Please close off the outer bearing of a truck's drive wheel, 300 a year. The same piece must hold the bearing's outer ring in place, because this bearing locates the wheel sideways.

The datum is the outer face of the wheel's cheek, on the axle. The bearing, 47 mm outside and 25 mm bore, sits flush with that face. The shaft's end washer, 31 mm across, and its screw head stand out 8.4 mm and turn with the wheel. The cheek has three M5 threads on a 60 mm circle. A hard turn can push the bearing outward with 3 kN, from 5 kN on the wheel at a friction of 0.6. The wheel runs close to a dusty floor, and the cap comes off whenever the tyre is changed.

One turned cup does both jobs. Its rim starts at 42 mm diameter, so it overlaps the 47 mm bearing by 2.5 mm all round and touches only the outer ring. After the chamfers on both edges that is about 240 mm², and 3 kN presses on it at 13 MPa.

The recess is 10 mm deep, which leaves 1.6 mm over the turning screw head. A 3 mm floor closes it against dust.

The rim runs out to 72 mm, so the three 5.5 mm holes on the 60 mm circle sit in solid metal, 13 mm thick. Each screw carries 1 kN, well within an M5.

I choose 6061-T6 because it turns quickly and needs no coating here. The cup is turned from bar, then drilled. The outer edge has a 1 mm chamfer.

CAD program (CadQuery, mm):

```python
"""Hub cap."""

import cadquery as cq

LEAD = 0.5
CLEAR = {3: 3.4, 4: 4.5, 5: 5.5, 6: 6.6, 8: 9, 10: 11}  # clearance holes, ISO 273
HUB_CAP_PCD = 60
HUB_CAP_T = 13

recess = cq.Workplane("XY").circle(42 / 2).extrude(HUB_CAP_T - 3)

cap = (
    cq.Workplane("XY")
    .circle(72 / 2)
    .extrude(HUB_CAP_T)
    .cut(recess)
    .faces("<Z")
    .edges()
    .chamfer(LEAD)
    .faces(">Z")
    .edges()
    .chamfer(1)
)

cap = (
    cap.faces(">Z")
    .workplane(origin=(0, 0, HUB_CAP_T))
    .polarArray(HUB_CAP_PCD / 2, 90, 360, 3)
    .hole(CLEAR[5])
)

result = cap
```
